- Purpose: keeps a rover's battery pack in place and off all metal, also while the rear cover is off.
- Pack: 68 long, 33.4 high, 16.8 thick, with round top and bottom, 86 g. It goes in from behind. Three 1.1 mm wires leave its right end, 8.3 above the middle.
- Datum: middle of the pack; x along it, y backward, z up.
- In front: metal motor saddles at y = -9.4.
- Behind: the cover's inside at y = 10.8, sloping in at 45° above and below z = ±10.7. Its foam pads push the pack forward.
- Supports: two metal lugs with their tops at z = -15.5, M2.5 threads at x = ±45.25, y = -4.2. Screws have 6 mm washers, tightened to 0.15 N m.
- End walls start at x = ±48.5.
- Yearly: 10. Indoors; the pack is changed by hand.

An insulating tray with spring catches, ten times a year, suits printed PA12: no mould, and the catches are part of the tray.

The tray follows the pack with 0.15 mm of play. Its front wall is 1 mm and closed, so the cells can't touch the motor saddles. The back is open, and the cover's pads press the pack against that wall.

Each 1.6 mm end wall has a finger 8 mm wide, cut free by slots. Its barb overlaps the pack by 0.8 mm. The finger is about 15 mm long, so snapping in strains it by 1.5 × 1.6 × 0.8 / 15.3² = 0.8%. A ramp opens it as the pack goes in. One pair of slots is 6.5 mm wide and lets the wires out.

Two feet, 3 mm thick, rest on the lugs and end 0.4 mm short of the end walls. At 0.15 N m a screw presses with about 300 N; the washer spreads that to 14 MPa on the plastic.

CAD program (CadQuery, mm):

```python
"""Battery holder. A tray that keeps the cells off all metal. The pack snaps in from the rear, and the cover's pads press it on the wall. The origin is the middle of the pack."""

import math
import cadquery as cq

BODY_L = 114
BODY_D = 64
BODY_H = 48
BODY_CORNER = 12.5
FLANGE_T = 2.5  # rim of the end plate
LEDGE_W = 6  # ring that carries covers and decks
RING_X = BODY_L / 2 - FLANGE_T - LEDGE_W
COVER_T = 2
LUG_L = 6.5
LUG_H = 8.5
M25_CLEAR = 2.7
SADDLE_T = 9.8
PACK_L, PACK_T, PACK_H = 68, 16.8, 33.4  # two 16650 cells in shrink sleeve
HOLDER_PLAY, HOLDER_WALL, HOLDER_END = 0.15, 1, 1.6
PACK_Y = SADDLE_T + HOLDER_WALL + PACK_T / 2
HOLDER_CLEAR = 0.8  # to the rear cover
HOLDER_GAP = 0.4  # to the end plates
CATCH_W, CATCH_SLOTS = 8, (0.8, 6.5)  # a spring finger in each end wall; the pack's lead passes the wider slot
CATCH_BARB, CATCH_LAND, CATCH_RAMP = 0.8, 0.3, 1.4
FOOT_T, FOOT_W = 3, 8
FOOT_X, FOOT_Y = RING_X - LUG_L / 2, 15


def inset_corner(depth):
    """Leg of the body's corner facet on an outline that lies so deep under the skin."""
    return BODY_CORNER - depth * (2 - math.sqrt(2))


def octagon(depth=0):
    """The body's section, so deep under the skin."""
    return (
        cq.Sketch()
        .rect(BODY_D - 2 * depth, BODY_H - 2 * depth)
        .vertices()
        .chamfer(inset_corner(depth))
        .reset()
    )


inside, grown = PACK_L / 2 + HOLDER_PLAY, 2 * (HOLDER_PLAY + HOLDER_WALL)
seat, back = LUG_H - BODY_H / 2, PACK_T / 2
tip, barb = PACK_L / 2 - CATCH_BARB, back + HOLDER_PLAY

holder = (
    cq.Workplane("YZ", origin=(0, HOLDER_PLAY, 0))
    .slot2D(PACK_H + grown, PACK_T + grown, 90)
    .extrude(inside + HOLDER_END, both=True)
    .cut(
        cq.Workplane(origin=(0, back, 0))
        .box(2 * PACK_L, PACK_T, 2 * PACK_H, centered=(True, False, True))
    )
    .intersect(
        cq.Workplane("YZ", origin=(0, -PACK_Y, 0))
        .placeSketch(octagon(COVER_T + HOLDER_CLEAR))
        .extrude(PACK_L, both=True)
    )
)

pocket = (
    cq.Workplane("YZ", origin=(0, HOLDER_PLAY, 0))
    .slot2D(PACK_H + 2 * HOLDER_PLAY, PACK_T + 2 * HOLDER_PLAY, 90)
    .extrude(inside, both=True)
    .union(
        cq.Workplane(origin=(0, HOLDER_PLAY, 0))
        .box(2 * inside, PACK_T, 2 * PACK_H, centered=(True, False, True))
    )
)
holder = holder.cut(pocket)

for side, slot in zip((-1, 1), CATCH_SLOTS):
    holder = holder.cut(
        cq.Workplane(origin=(0, HOLDER_END - back, side * (CATCH_W + slot) / 2))
        .box(2 * PACK_L, PACK_H, slot, centered=(True, False, True))
    )

catch = (
    cq.Workplane("XY")
    .polyline([
        (inside, back),
        (inside + HOLDER_END, back),
        (inside + HOLDER_END, barb + CATCH_LAND + CATCH_RAMP),
        (inside, barb + CATCH_LAND + CATCH_RAMP),
        (tip, barb + CATCH_LAND),
        (tip, barb),
        (inside, barb),
    ])
    .close()
    .extrude(CATCH_W / 2, both=True)
)
holder = holder.union(catch).union(catch.mirror("YZ"))

foot = (
    cq.Workplane(origin=(inside, FOOT_Y - PACK_Y, seat))
    .box(RING_X - inside - HOLDER_GAP, FOOT_W, FOOT_T, centered=(False, True, False))
    .edges("|Z and >X")
    .fillet(FOOT_T)
    .cut(
        cq.Workplane(origin=(FOOT_X, FOOT_Y - PACK_Y, seat))
        .circle(M25_CLEAR / 2 + HOLDER_PLAY)
        .extrude(FOOT_T)
    )
)
holder = holder.union(foot).union(foot.mirror("YZ"))

result = holder
```
